An air and signal line slides through a nylon eye on a robot's gripper. The eye needs a stand on the frame.

- The frame is a profile with a slot 8.2 wide and 9 deep. An M5 nut lies in the slot, its thread running from 0.6 to 6.4 below the face.
- The eye has an M6 thread, 9 deep, and its centre is 19 above its foot. That centre must be 60 to 70 above the frame.
- The line pulls with 7 N on each side of the eye, at worst both the same way along the slot.
- The stand must be tightened by hand, without flats for a spanner.
- The line rubs past it, so no sharp corners.

Indoors, 300 a year.

I turn this post in one piece from mild steel bar, with a thread at each end, so no loose studs are needed. The body is 12 across and 47 high, which puts the eye's centre at 47 + 19 = 66.

The lower stud is M5, 7 long: it passes through the nut and stops 2 short of the slot's floor. The upper one is M6 and 8 long, in a thread 9 deep, so the eye seats on the shoulder. Both have a relief at the root, which lets the shoulders close.

At worst 14 N pulls 66 up, or 0.92 N m. The shoulder is flat to 10.8 across and bears only on the lips beside the slot, so along the slot its lever is √(5.4² − 4.1²) = 3.5 mm. That puts about 263 N on the stud, still well under the clamp of a tightened M5. The 12 mm body also spans the 8.2 slot.

A 4 mm cross hole at half height takes a tommy bar for tightening. The turned edges are chamfered and the post is blackened. The line can also rub on the cross hole's two rims, which a plain hole would leave sharp, at about 70 degrees on its sides. So each rim has a 90 degree countersink, 6.2 across: it takes off 0.5 at the sides, where the round body falls away, and 1.1 above and below.

The part in CadQuery (millimetres):

```python
"""Hose post."""

import cadquery as cq

LEAD_IN = 0.6  # chamfer at seats, spigots and shaft ends
PITCH = {5: 0.8, 6: 1}
HOSE_POST = (12, 47)


def stud(m, length):
    """A threaded end below z = 0, with its chamfer and its relief."""
    root, relief = round(m - 1.5 * PITCH[m], 1), 2 * PITCH[m]
    return [(0, -length), (root, -length), (m, (m - root) / 2 - length), (m, -relief), (root, -relief), (root, 0)]


POST_STUD, EYE_STUD = 7, 8
diameter, height = HOSE_POST
HOSE_POST_PROFILE = (
    stud(5, POST_STUD)
    + [
        (diameter - 2 * LEAD_IN, 0),
        (diameter, LEAD_IN),
        (diameter, height - LEAD_IN),
        (diameter - 2 * LEAD_IN, height),
    ]
    + [(d, height - z) for d, z in stud(6, EYE_STUD)[::-1]]
)
CROSS_HOLE = 4  # for a tommy bar
RIM_SINK = 6.2  # across the 90 degree countersink at each end of the cross hole, so that the line meets no sharp rim

post = (
    cq.Workplane("XZ")
    .polyline([(d / 2, z) for d, z in HOSE_POST_PROFILE])
    .close()
    .revolve(360, (0, 0), (0, 1))
)

# the cross hole with both countersinks, turned about its own axis
end = diameter / 2 + 1
sink_floor = diameter / 2 - (RIM_SINK - CROSS_HOLE) / 2
cross_hole = (
    cq.Workplane("XZ", origin=(0, 0, height / 2))
    .polyline([
        (-end, 0),
        (end, 0),
        (end, RIM_SINK / 2 + 1),
        (sink_floor, CROSS_HOLE / 2),
        (-sink_floor, CROSS_HOLE / 2),
        (-end, RIM_SINK / 2 + 1),
    ])
    .close()
    .revolve(360, (0, 0), (1, 0))
)

result = post.cut(cross_hole)
```
